One shaft per toy, 300 a year, takes the key's torque into a mainspring: 0.25 N m at most. Datum is the front plate's inner face, positive toward the key. The rear plate's inner face is at 32. Both plates are 1.2 mm thick with oiled 4.5 mm holes.

The spring is 8 mm wide, centred at 5.2. Its inner end hooks on a 2 mm steel stud that is pressed into this shaft there. A wheel, 1.5 mm thick with a 7 mm bore, runs free on it from 10.8 to 12.3. A ratchet, 1.5 mm thick with a 6 mm bore, sits fast on it from 12.4. Staff use 3 mm square clock keys, put in through a wall whose inner face is at 50.8. The square must not reach the wall.

The wheel and the ratchet both go on from the key end, so the diameters fall in that direction from a 9 mm collar that locates the wheel. The wheel's seat is 6.95 mm and the ratchet's 6.04 mm, knurled for a press fit. Behind them the body is 5.8 mm, so the ratchet slides on freely until it reaches its seat.

In front of the collar a 6 mm core carries the spring. A hole reamed to 1.97 mm crosses it at 5.2 and grips the stud. The pivots are 4.45 mm, and their shoulders leave 0.15 mm of end play at each plate.

The square is milled on the rear pivot's extension, from 35.8 to 46.8, and ends 4 mm short of the wall. At full winding it carries 250 / (0.208 x 27) = 45 MPa. C45 steel is ample and turns cleanly.

The model, in OpenSCAD:

```openscad
// Winding arbor. The ratchet's seat is knurled.
//
// z points toward the key. The front plate's inner face is at z = -19.8, so add 19.8 to z for places from the brief's datum.

$fn = 96;
eps = 0.01;

BOX_W = 74;
WALL = 6;
INSIDE_W = BOX_W - 2 * WALL;
BOTTOM_PLAY = 0.3;
CLEAT_L = INSIDE_W - 2 * BOTTOM_PLAY;
UPRIGHT_T = 6;
LUG_RISE = 3.7;
PLATE_T = 1.2;
PLATE_GAP = 32;
END_SHAKE = 0.15;
UPRIGHT_FACE = UPRIGHT_T - CLEAT_L / 2;
FRONT_PLATE = UPRIGHT_FACE + LUG_RISE;
REAR_PLATE = FRONT_PLATE + PLATE_T + PLATE_GAP;
FRONT_SHOULDER = FRONT_PLATE + PLATE_T + END_SHAKE;
REAR_SHOULDER = REAR_PLATE - END_SHAKE;
WINDING_HOLE = 4.5;
PIVOT_PLAY = 0.05;
PIVOT_L = 2.2;
SPRING_Z = -14.6;
CORE_D = 6;
COLLAR_D = 9;
COLLAR_T = 1.2;
ARBOR_BODY_D = 5.8;
HOOK_HOLE = 1.97;
SQUARE = 3;  // 3 mm clock-key square
SQUARE_FROM = 16;
SQUARE_TO = 27;
WHEEL_Z = -9;
WHEEL_T = 1.5;
WHEEL_BORE = 7;
RATCHET_Z = WHEEL_Z + WHEEL_T + 0.1;
RATCHET_T = 1.5;
RATCHET_BORE = 6;
PRESS = 0.04;

// A stepped arbor along z from [diameter, from, to], chamfered at both ends.
module turned(steps, lead_in = 0.2) {
    corners = [for (s = steps) for (z = [s[1], s[2]]) [s[0] / 2, z]];
    n = len(corners);
    first = corners[0];
    last = corners[n - 1];
    rotate_extrude()
        polygon(concat(
            [[0, first[1]], first - [lead_in, 0], first + [0, lead_in]],
            [for (i = [1 : n - 2]) corners[i]],
            [last - [0, lead_in], last - [lead_in, 0], [0, last[1]]]
        ));
}

WINDING_STEPS = [
    [WINDING_HOLE - PIVOT_PLAY, FRONT_SHOULDER - PIVOT_L, FRONT_SHOULDER],
    [CORE_D, FRONT_SHOULDER, WHEEL_Z - 0.05 - COLLAR_T],
    [COLLAR_D, WHEEL_Z - 0.05 - COLLAR_T, WHEEL_Z - 0.05],
    [WHEEL_BORE - PIVOT_PLAY, WHEEL_Z - 0.05, RATCHET_Z],
    [RATCHET_BORE + PRESS, RATCHET_Z, RATCHET_Z + 2 * RATCHET_T],
    [ARBOR_BODY_D, RATCHET_Z + 2 * RATCHET_T, REAR_SHOULDER],
    [WINDING_HOLE - PIVOT_PLAY, REAR_SHOULDER, SQUARE_TO]
];

difference() {
    turned(WINDING_STEPS, 0.3);

    // key square
    translate([0, 0, SQUARE_FROM])
        linear_extrude(SQUARE_TO - SQUARE_FROM + eps)
            difference() {
                circle(r = WINDING_HOLE);
                square(SQUARE, center = true);
            }

    // hole for the spring's hook
    translate([0, 0, SPRING_Z])
        rotate([90, 0, 0])
            cylinder(d = HOOK_HOLE, h = 2 * CORE_D, center = true);
}
```
